A cradle arm is clamped between a steel trunnion on its outer face and this part on its inner face.

- Arm: 15 mm thick, with a 33 mm bore and four M4 clearance holes on a 40 mm circle.
- The trunnion fills the bore to 3 mm below the arm's inner face. Its flange on the outer face is 51 mm across and 4 mm thick, with matching M4 threads right through.
- On one side a 25 mm washer and an M6 screw head stand on the trunnion's end and reach 8 mm above the arm's inner face. They turn with the arm and should not stick out toward the payload.
- Stall torque through the joint: 22 N m.
- 80 a year.

The hub gives the four M4 screws a firm seat and shrouds the end screw. It is turned from 6061 on both ends, then drilled.

- Outside diameter 51 mm, matching the trunnion's flange, so the arm is squeezed between equal faces.
- Thickness 8 mm, level with the top of the end screw. The 28 mm bore clears the washer by 1.5 mm.
- A spigot 2.5 mm long centres it in the arm's bore and stays 0.5 mm short of the trunnion, so the hub seats on the arm.
- The M4 heads are sunk 5 mm. That leaves 3 mm under the head, and 3 + 15 + 4 = 22 mm is the length of screw that fills the trunnion's thread.

At stall each screw's share is 22 / (4 × 0.020) = 275 N, carried by friction. The outside edge toward the payload has a 1 mm chamfer. It begins 24.5 mm from the axis and the 8 mm counterbores reach 24 mm, which leaves 0.5 mm of flat face outside each. A 2 mm chamfer would begin at 23.5 mm, so each counterbore would break 0.5 mm into it and leave a sharp lip.

CAD program (build123d, mm):

```python
"""Hub."""

import math
from collections import namedtuple
from build123d import *

LEAD_IN = 0.5  # chamfer on seats and spigots
PILOT_PLAY = 0.02  # off the diameter of every spigot
Thread = namedtuple("Thread", "pitch core clear counterbore head key")  # ISO 261, ISO 273, DIN 974, ISO 4762
METRIC = {2: Thread(0.4, 1.6, 2.4, 4.3, 3.8, 1.5), 2.5: Thread(0.45, 2.05, 2.9, 5, 4.5, 2), 3: Thread(0.5, 2.5, 3.4, 6.5, 5.5, 2.5),
          4: Thread(0.7, 3.3, 4.5, 8, 7, 3), 5: Thread(0.8, 4.2, 5.5, 10, 8.5, 4), 6: Thread(1, 5, 6.6, 11, 10, 5)}
SPIGOT_H = 2.5
HUB_D, HUB_T, HUB_BORE, HUB_PCD, HUB_EDGE = 51, 8, 28, 40, 1  # the edge's chamfer stays 0.5 clear of the counterbores
ARM_BORE = 33
WAYS = {"+X": (1, 0, 0), "-X": (-1, 0, 0), "+Y": (0, 1, 0), "-Y": (0, -1, 0), "+Z": (0, 0, 1), "-Z": (0, 0, -1)}
Holes = namedtuple("Holes", "way points d depth through tap thread head sink cone reamed", defaults=(False, 0, 0, 0, 0, False, False))


def cleared(way, points, m, depth, sink=0):
    return Holes(way, points, METRIC[m].clear, depth, True, head=METRIC[m].counterbore if sink else 0, sink=sink)


def polar(r, angle):
    return r * math.cos(math.radians(angle)), r * math.sin(math.radians(angle))


def circle_of(count, pcd, z, start=0):
    return [(*polar(pcd / 2, start + 360 * k / count), z) for k in range(count)]


HUB_HOLES = {"arm": cleared("+Z", circle_of(4, HUB_PCD, HUB_T, 45), 4, HUB_T, 5)}
HUB_OUTLINE = [(HUB_BORE, -SPIGOT_H, 0.3), (ARM_BORE - PILOT_PLAY, -SPIGOT_H, LEAD_IN), (ARM_BORE - PILOT_PLAY, 0), (HUB_D, 0, 0.3), (HUB_D, HUB_T, HUB_EDGE), (HUB_BORE, HUB_T, LEAD_IN)]


def half_section(outline):
    """The (radius, z) corners of a turned outline, with its chamfers cut."""
    points, section = [Vector(p[0] / 2, p[1]) for p in outline], []
    for k, here in enumerate(points):
        beside = (points[k - 1], points[(k + 1) % len(points)])
        section += [here + (other - here).normalized() * outline[k][2] for other in beside] if len(outline[k]) == 3 else [here]
    return [(p.X, p.Y) for p in section]


def turned(outline):
    with BuildSketch(Plane.XZ) as section:
        Polygon(*half_section(outline), align=None)
    return section.sketch


def drill(patterns):
    """Cuts hole patterns into the part being built."""
    for h in patterns.values():
        with Locations(*[Plane(p, z_dir=WAYS[h.way]) for p in h.points]):
            if h.cone:
                CounterSinkHole(h.d / 2, h.head / 2, h.depth, 90)
            elif h.head:
                CounterBoreHole(h.d / 2, h.head / 2, h.sink, h.depth)
            else:
                Hole(h.d / 2, h.depth)
            if h.tap:
                Hole(h.tap / 2, h.thread)
            if h.reamed:
                Hole(h.d / 2 - 0.1, h.depth + 1)


with BuildPart() as hub:
    revolve(turned(HUB_OUTLINE), Axis.Z)
    drill(HUB_HOLES)

result = hub.part
```
